- Steers a screw's head while a slider carries its shank sideways from a rail to a drop hole.
- Datum: slider's rear face on the rail's middle; x along the stroke, y toward the rail.
- Head: 5.6 across, 2.4 high. It enters along x 0 from y 8, is picked up at y -3, and must be at (15, -9) after the 15 mm stroke.
- Seat: a body 70 x 32, from (-24, -24) to (46, 8), 0.08 above the slider's top.
- The cylinder's end plate is screwed to the body's end at x 46, over its full width, and stands 3.42 above the seat.
- Body threads M3: (-14, -20), (-14, 4), (36, -20), (36, 4). Dowels 3 mm: (-20, 4), (42, -20).
- A clear cover lies on top, on thumb screws M3 through to the body at (0, -20) and (23, 4). Taking it off must not shift the guide.
- The rail, 11.3 wide, ends at y 0.5 and stands 0.12 above the seat.
- Up to 120 N in a jam; dry. 400 a year.

Heads rub along one wall at every stroke, so the guide is O1 tool steel, hardened to 58 HRC and ground flat. It is 3 mm thick: with the 0.08 mm below, a 2.4 mm head has 0.68 mm under the cover.

A 6.2 mm groove gives the head 0.3 mm a side. It runs straight in, lets the slider start for 3 mm, then slants 6 mm across in 11 mm of travel. That is 29 degrees to the stroke, shallow enough for the head to slide and not wedge. The mouth flares by 1 mm a side to forgive a rail slightly off line. A relief 16 mm wide and 0.6 mm deep in the underside clears the rail.

Four screws hold the guide, and the thumb screws only pass through it, so it stays set when the cover comes off.

Hardening moves the metal, so the dowel holes are wire-cut afterwards, set up from the groove's mouth. The dowel near the mouth has a round hole; the other has a slot with 0.5 mm each way along the line between them, so it stops turning without fighting the pitch.

The guide ends at x 45.5, 0.5 mm short of the cylinder's end plate. If it ran the body's full length, to x 46, it would have no gap there, and one that is slightly long wouldn't go down on its dowels. 1.5 mm of steel stays beyond the dowel's slot.

CAD program (FreeCAD, mm):

```python
"""Head guide. Its slanted groove steers the head along the slider's slot for the shank as the slider moves; the mouth is flared toward the rail.
A round hole locates it on the dowel by the mouth, and a slot on the other keeps it from turning."""

import FreeCAD as App
import Part
from FreeCAD import Vector

UP = Vector(0, 0, 1)
CLEAR = {2: 2.4, 3: 3.4, 4: 4.5, 5: 5.5}  # ISO 273 medium
HEAD_D = 5.6
STROKE = 15
SLIDER_X = (-18, 31)
SLIDER_W = 16
BODY_X = (-24, SLIDER_X[1] + STROKE)
BODY_WALL = 8
BODY_Y = (-SLIDER_W - BODY_WALL, BODY_WALL)
PICK = -3
DROP = -9
GROOVE_W = HEAD_D + 0.6
GROOVE_FLARE = (1, 5)  # a side, and long
GROOVE = [(0, BODY_WALL), (0, PICK), (3, PICK), (STROKE - 1, DROP), (STROKE, DROP)]
RELIEF_W, RELIEF_DEPTH = 16, 0.6
GUIDE_ROWS = (BODY_Y[0] + BODY_WALL / 2, BODY_Y[1] - BODY_WALL / 2)
GUIDE_T, GUIDE_SCREWS, GUIDE_PINS = 3, [(x, y) for x in (-14, 36) for y in GUIDE_ROWS], list(zip((42, -20), GUIDE_ROWS))
GUIDE_SLOT = 1  # the first dowel has this much play along the line to the second
GUIDE_GAP = 0.5  # to the cylinder's end plate, which stands above the seat
THUMB_SCREWS = list(zip((0, 23), GUIDE_ROWS))
DOWEL_SLIP = 3.02


def block(x, y, z):
    """A box between limits."""
    return Part.makeBox(x[1] - x[0], y[1] - y[0], z[1] - z[0], Vector(x[0], y[0], z[0]))


def prism(points, height):
    """An upright prism on a closed outline."""
    corners = [Vector(x, y, 0) for x, y in points]
    return Part.Face(Part.makePolygon(corners + corners[:1])).extrude(UP * height)


def slot(center, way, length, d, height):
    """An upright slot, with length between the centres of its ends."""
    along = way * (length / 2)
    tip = way * (d / 2)
    side = UP.cross(way) * (d / 2)
    start, end = center - along, center + along
    outline = [
        Part.LineSegment(start - side, end - side),
        Part.Arc(end - side, end + tip, end + side),
        Part.LineSegment(end + side, start + side),
        Part.Arc(start + side, start - tip, start - side),
    ]
    return Part.Face(Part.Wire([e.toShape() for e in outline])).extrude(UP * height)


half, (wide, long) = GROOVE_W / 2, GROOVE_FLARE
guide = block((BODY_X[0], BODY_X[1] - GUIDE_GAP), BODY_Y, (0, GUIDE_T))

for x, y in GUIDE_SCREWS + THUMB_SCREWS:
    guide = guide.cut(Part.makeCylinder(CLEAR[3] / 2, GUIDE_T, Vector(x, y, 0)))
guide = guide.cut(Part.makeCylinder(DOWEL_SLIP / 2, GUIDE_T, Vector(*GUIDE_PINS[1])))

pin = Vector(*GUIDE_PINS[0])
way = (pin - Vector(*GUIDE_PINS[1])).normalize()
guide = guide.cut(slot(pin, way, GUIDE_SLOT, DOWEL_SLIP, GUIDE_T))

path = Part.makePolygon([Vector(x, y, 0) for x, y in GROOVE])
guide = guide.cut(Part.Face(path.makeOffset2D(half)).extrude(UP * GUIDE_T))

flare = [(-half, BODY_WALL - long), (half, BODY_WALL - long), (half + wide, BODY_WALL), (-half - wide, BODY_WALL)]
guide = guide.cut(prism(flare, GUIDE_T))

# clears the rail
relief = block((-RELIEF_W / 2, RELIEF_W / 2), (0, 2 * BODY_WALL), (0, RELIEF_DEPTH))
corners = [e for e in relief.Edges if e.BoundBox.ZLength > RELIEF_DEPTH / 2]
guide = guide.cut(relief.makeFillet(2, corners))

result = guide.removeSplitter()
Part.show(result)
```
